An air slide on a robot welding head has a fixed piston rod and a travelling cylinder. This part anchors the rod to the base plate.

- It stands on a strip of the plate 13 mm deep, between the plate's rear edge and a window.
- Two M4 screws come up through the plate, 17 mm apart and 5 mm from the rear edge.
- The rod's axis is 16 mm above the plate. A 20 mm collar on the rod bears on this part's front face, 8.5 mm from the rear edge.
- A screwed cap with a 21 mm head clamps from behind. Its pilot is 7.8 mm across and 7.5 mm long, and the rod's end should be able to find its own line.
- The rod pushes rearward with 290 N and pulls forward with 245 N.
- The carriage passes 32 mm above the plate.
- Oil and weld spatter; 400 a year.

The rod's force acts 16 mm up, so this is a short post that wants to tip. I mill it from 6061-T6 bar and anodise it.

The upright is 25 wide, 29 high and 8 thick. That is 0.5 more than the cap's pilot is long, so the cap's head clamps before the pilot can touch the collar. The 8.2 mm hole leaves the pilot 0.4 mm of play for the rod to line itself up.

Pushed rearward, the post tips on its rear edge, 4.5 mm from the screws: 290 × 16/4.5/2 = 516 N on each M4. Pulled forward, it would have only 3.5 mm of lever. A toe 3.5 high reaches to the window's edge and makes that 8 mm, which brings each screw to 245 N. Threads are 10 mm deep.

Bending just above the toe is about 14 MPa, with the screw holes taken off. The top corners carry nothing and are bevelled by 6.5; the cap's head is still fully backed.

The model, in build123d:

```python
"""Rod bracket.

Stations count from the plate's rear edge (y, forward) and its underside (z).
The solid's own origin lies on the plate's top, 0.5 ahead of that edge.
"""

import math
from build123d import *

ROD_Z = 28  # the rod's axis, above the plate's underside
PITCH = {2.5: 0.45, 3: 0.5, 4: 0.7, 5: 0.8, 6: 1, 8: 1.25}  # ISO metric coarse
TAP_DRILL = {2.5: 2.05, 3: 2.5, 4: 3.3, 5: 4.2, 6: 5, 8: 6.8}
BASE_T = 12
BRACKET_W, BRACKET_Y, BRACKET_TOP, BRACKET_BEVEL = 25, (0.5, 8.5), 41, 6.5
BRACKET_TOE_Y, BRACKET_TOE_H = 13, 3.5
BRACKET_HOLE = 8.2
BRACKET_SCREWS = [(x, 5) for x in (-8.5, 8.5)]
BRACKET_AT = Vector(0, BRACKET_Y[0], BASE_T)
FRONT = (0, 1, 0)
REAR = (0, -1, 0)
RIGHT = (1, 0, 0)
STANDING = (Align.CENTER, Align.CENTER, Align.MIN)


def across(o, y):
    """Sketch plane square to the rod, in x and z."""
    return Plane(Vector(0, y, 0) - o, x_dir=RIGHT, z_dir=REAR)


def wide(width, middle=0):
    return middle - width / 2, middle + width / 2


def patch(a, b, radius=0, mode=Mode.ADD):
    """A rectangle between two pairs of limits."""
    with Locations((sum(a) / 2, sum(b) / 2)):
        if radius:
            RectangleRounded(abs(a[1] - a[0]), abs(b[1] - b[0]), radius, mode=mode)
        else:
            Rectangle(abs(a[1] - a[0]), abs(b[1] - b[0]), mode=mode)


def slab(o, x, y, z, mode=Mode.ADD):
    """A box between three pairs of limits."""
    with Locations(Vector(sum(x), sum(y), sum(z)) / 2 - o):
        Box(*(abs(b - a) for a, b in (x, y, z)), mode=mode)


def mouths(o, axis, spots, start, end):
    """Places at station `start` of that axis, looking toward `end`."""
    k = "xyz".index(axis)
    way = Vector(*[math.copysign(1, end - start) * (i == k) for i in range(3)])
    return Locations(*[Plane(Vector(*spot[:k], start, *spot[k:]) - o, z_dir=way) for spot in spots])


def holes(o, axis, spots, d, start, end, lead=0):
    """Plain holes, with a 45 degree chamfer of width `lead` at their mouths."""
    with mouths(o, axis, spots, start, end):
        Cylinder(d / 2, abs(end - start), align=STANDING, mode=Mode.SUBTRACT)
        if lead:
            Cone(d / 2 + lead, d / 2, lead, align=STANDING, mode=Mode.SUBTRACT)


def tapped(o, axis, spots, m, start, depth):
    """Blind threads; `depth` has the sign of the way in, and the tap drill goes two pitches further."""
    holes(o, axis, spots, TAP_DRILL[m], start, start + depth + math.copysign(2 * PITCH[m], depth))
    holes(o, axis, spots, m, start, start + depth)


o = BRACKET_AT
with BuildPart() as bracket:
    with BuildSketch(across(o, BRACKET_Y[0])) as upright:
        patch(wide(BRACKET_W), (BASE_T, BRACKET_TOP))
        chamfer(upright.vertices().group_by(Axis.Y)[-1], BRACKET_BEVEL)
    extrude(amount=BRACKET_Y[1] - BRACKET_Y[0], dir=FRONT)
    slab(o, wide(BRACKET_W), (BRACKET_Y[1], BRACKET_TOE_Y), (BASE_T, BASE_T + BRACKET_TOE_H))
    holes(o, "y", [(0, ROD_Z)], BRACKET_HOLE, *BRACKET_Y)
    tapped(o, "z", BRACKET_SCREWS, 4, BASE_T, 10)

result = bracket.part
```
